An auxiliary switch has to follow a breaker's main contacts. Design the rod between the two.

One end goes over the insulating crossbar that joins the moving contacts, a round bar 35.9 mm in diameter, and turns on it. The other end turns on an 8 mm shoulder screw in the switch's crank. With the contacts closed, the screw lies 300 mm in front of the crossbar's axis and 163 mm above it; both axes are parallel. The crossbar moves about 24 mm as the contacts open, in a fraction of a second.

The rod passes between two poles at 480 V, while the switch's crank is earthed. Only the drag of the switch and of the light racking interlock, which the same screw turns, loads it. The shoulder screw leaves 5.8 mm for the rod's thickness. 240 a year, no lubrication.

A metal rod would bring earth in between two live poles, so the link is made of G10 glass-epoxy. It is routed from 5 mm plate, since its outline is flat and the quantity would not repay a mould.

The eyes lie √(300² + 163²) = 341 mm apart. The large one has a 36.1 mm bore, 0.2 mm over the crossbar, in a round of 52 mm; its wall is 8 mm. The small one is 8.2 mm in a shank 18 mm wide, which leaves 4.9 mm on each side. Both run dry on these clearances.

The shank keeps its 18 mm throughout. It carries only the drag of the switch and the interlock, and low mass matters more when the contacts snap over. Where it meets the large eye, 8 mm radii take away the notch that would otherwise start a crack in the laminate. They also suit the router's round cutter.

The model, in CadQuery:

```python
"""Auxiliary link.

y runs to the rear and z up, from an origin 430 mm in front of the crossbar's axis and 25 mm below it.
"""

import math
import cadquery as cq

ACCESSORY_Y = 160
AUX_AT = (-214, 236)
AUX_SHAFT_Y = -30
AUX_ARM = 48
AUX_PIN = (ACCESSORY_Y + AUX_SHAFT_Y, AUX_AT[1] - AUX_ARM)
CROSSBAR_AT = (430, 25)
CROSSBAR_D = 35.9
CROSSBAR_SEAT = 36


def link(a, b, width, p, q):
    """A bar or slot with round ends about the points p and q."""
    middle, angle = ((p[0] + q[0]) / 2, (p[1] + q[1]) / 2), math.degrees(math.atan2(q[1] - p[1], q[0] - p[0]))
    return (
        cq.Workplane("YZ")
        .workplane(offset=a)
        .pushPoints([middle])
        .slot2D(math.dist(p, q) + width, width, angle)
        .extrude(b - a)
    )


plate = link(0, 5, 18, AUX_PIN, CROSSBAR_AT).union(
    cq.Workplane("YZ").moveTo(*CROSSBAR_AT).circle((CROSSBAR_SEAT + 16) / 2).extrude(5)
)

# Rounds the inside corners where the bar meets the crossbar seat
plate = (
    plate.edges("|X")
    .filter(lambda e: CROSSBAR_AT[0] - CROSSBAR_SEAT < e.Center().y < CROSSBAR_AT[0])
    .fillet(8)
)

plate = plate.cut(cq.Workplane("YZ").moveTo(*AUX_PIN).circle(8.2 / 2).extrude(5))
plate = plate.cut(cq.Workplane("YZ").moveTo(*CROSSBAR_AT).circle((CROSSBAR_D + 0.2) / 2).extrude(5))

result = plate
```
